Design the piece that ties a butterfly valve's in-line drive to its body and houses the shaft's bearings. From the shaft's axis beside the pipe's centre, x runs outward, y across and z along the pipe (mm).

- Body side: two insulating pads end at x 120, within y ±35, z ±12.5. Through them come M8 screw positions at y ±23, z 0 and 5 mm dowels at y ±30, z 8.
- Two bearings, 28 outside, fill x 124 to 138, between a 28 collar (from x 120.5) and a circlip 21.5 across. The piece must slide off them.
- At x 140 sit side plates, 20 thick, at y ±70 (M6 threads z ±20, dowel z 0); a stop bridge over y ±50, z −3 to −21 (M6 y ±40, dowels y ±31.5, all z −12); a scale carrier (M3 y ±45, z 24).
- Pipe flanges: 235 across, centred at y −1.
- Torque: 90 N m.
- Body 150 °C, drive to stay cool.
- Yearly need: 200.

Heat and alignment shape this block. It is milled from 6061-T6 plate, as 200 a year pay for no die, and black anodised with the bearing seat masked.

The body side is a saddle of 119 mm radius about the flanges' centre, 1.5 mm clear of them. Only a flat pocket floor at x 120 rests on the pads. The pocket's corners have a 5 mm radius for the cutter.

One 28 mm bore takes the collar and both bearings, so the collar centres the neck and the neck draws straight off. The bore ends in a shoulder at x 138.1, which leaves 0.1 mm of end play. The 25 mm hole beyond it clears the circlip, and the shoulder touches only the outer ring.

The body dowels stand 60 mm apart, so 90 N m puts 1.5 kN on each. The M8 heads are sunk 10 mm because the stop bridge partly covers them. The side plates' screws enter from the saddle side, since the plates cover the other face.

CAD program (build123d, mm):

```python
"""Neck. Its origin is where the shaft passes the bore's axis."""

from build123d import *

CLEAR = {3: 3.4, 5: 5.5, 6: 6.6, 8: 9}
COUNTERBORE = {6: 11, 8: 14}
DOWEL_D = 5
DOWEL_DEEP = 8.5
EDGE, REAM_STOCK = 0.5, 0.3
OFFSET = 1  # the shaft lies beside the bore's centre
FLAT_X = 112  # flat that takes the neck
NECK_SCREWS = [(-23, 0), (23, 0)]
NECK_SCREW_X = 130
NECK_DOWELS = [(-30, 8), (30, 8)]  # take the drive's torque back into the body
PAD_T = 8
POCKET_X = FLAT_X + PAD_T
SLEEVE_X = 94
SLEEVE_L = 30
BEARING_D, BEARING_W, END_PLAY = 28, 7, 0.1  # two 6902, which the neck slides over
BEARING_X = SLEEVE_X + SLEEVE_L
CLIP_X = BEARING_X + 2 * BEARING_W
BOX_W = 160
NECK_X = 97
BOX_X = 140
NECK_H, SADDLE_R = 72, 119  # an air gap parts the saddle from the body and both pipe flanges
POCKET_W, POCKET_H, POCKET_R = 72, 32, 5  # seat of the pads in the saddle
ABUTMENT_D = 25  # shoulder and collar bear on the outer rings only
SIDE_T = 20
SIDE_Y = (BOX_W - SIDE_T) / 2
SIDE_DOWELS = [(-SIDE_Y, 0), (SIDE_Y, 0)]  # at both ends of the side plates: they keep the reducer on the shaft's axis
SIDE_SCREW_Z = 20
SIDE_SCREW_X = 105
PAN_TAP = 6
CARRIER_SCREWS = [(-45, 24), (45, 24)]
BRIDGE_SCREWS = [(-40, -12), (40, -12)]  # M6
BRIDGE_DOWELS = [(-31.5, -12), (31.5, -12)]  # take the thrust on the stops
BRIDGE_TAP = 15
DOWN = (Align.CENTER, Align.CENTER, Align.MAX)
PITCH = {3: 0.5, 4: 0.7, 5: 0.8, 6: 1, 8: 1.25}
TAP_DRILL = {3: 2.5, 4: 3.3, 5: 4.2, 6: 5, 8: 6.8}


def drill_depth(m, deep):
    return deep + 3 * PITCH[m]


def tapped(m, deep, drilled=None):
    """A blind tapped hole, down from z = 0."""
    with BuildPart(mode=Mode.PRIVATE) as hole:
        Cylinder(m / 2, deep, align=DOWN)
        Cylinder(TAP_DRILL[m] / 2, drilled or drill_depth(m, deep), align=DOWN)
    return hole.part


def reamed():
    """A blind dowel hole, down from z = 0."""
    with BuildPart(mode=Mode.PRIVATE) as hole:
        Cylinder(DOWEL_D / 2, DOWEL_DEEP, align=DOWN)
        Cylinder((DOWEL_D - REAM_STOCK) / 2, DOWEL_DEEP + 1, align=DOWN)
    return hole.part


def neck_plan():
    with BuildSketch(mode=Mode.PRIVATE) as plan:
        with Locations((NECK_X, 0)):
            Rectangle(BOX_X - NECK_X, BOX_W, align=(Align.MIN, Align.CENTER))
        with Locations((0, -OFFSET)):
            Circle(SADDLE_R, mode=Mode.SUBTRACT)
    return plan.sketch


plan, m3, m6, seat = neck_plan(), tapped(3, PAN_TAP), tapped(6, BRIDGE_TAP), reamed()
floor = Plane((POCKET_X, 0, 0), (0, -1, 0), (-1, 0, 0))
with BuildPart() as neck:
    extrude(plan, NECK_H / 2, both=True)
    chamfer(neck.edges().group_by(Axis.Z)[0] + neck.edges().group_by(Axis.Z)[-1], EDGE)
    with BuildSketch(floor):
        RectangleRounded(POCKET_W, POCKET_H, POCKET_R)
    extrude(amount=PAD_T, mode=Mode.SUBTRACT)
    with Locations(floor):
        CounterBoreHole(ABUTMENT_D / 2, BEARING_D / 2, CLIP_X + END_PLAY - POCKET_X)
        Cone(BEARING_D / 2, BEARING_D / 2 + EDGE, EDGE, align=DOWN, mode=Mode.SUBTRACT)
        with Locations(NECK_DOWELS):
            add(seat, mode=Mode.SUBTRACT)
    with Locations(Plane.YZ.offset(BOX_X)):
        with Locations(NECK_SCREWS):
            CounterBoreHole(CLEAR[8] / 2, COUNTERBORE[8] / 2, BOX_X - NECK_SCREW_X)
        for places, hole in (BRIDGE_SCREWS, m6), (BRIDGE_DOWELS + SIDE_DOWELS, seat), (CARRIER_SCREWS, m3):
            with Locations(places):
                add(hole, mode=Mode.SUBTRACT)
    with Locations(Plane.ZY.offset(-NECK_X)), GridLocations(2 * SIDE_SCREW_Z, 2 * SIDE_Y, 2, 2):
        CounterBoreHole(CLEAR[6] / 2, COUNTERBORE[6] / 2, SIDE_SCREW_X - NECK_X)

result = neck.part
```
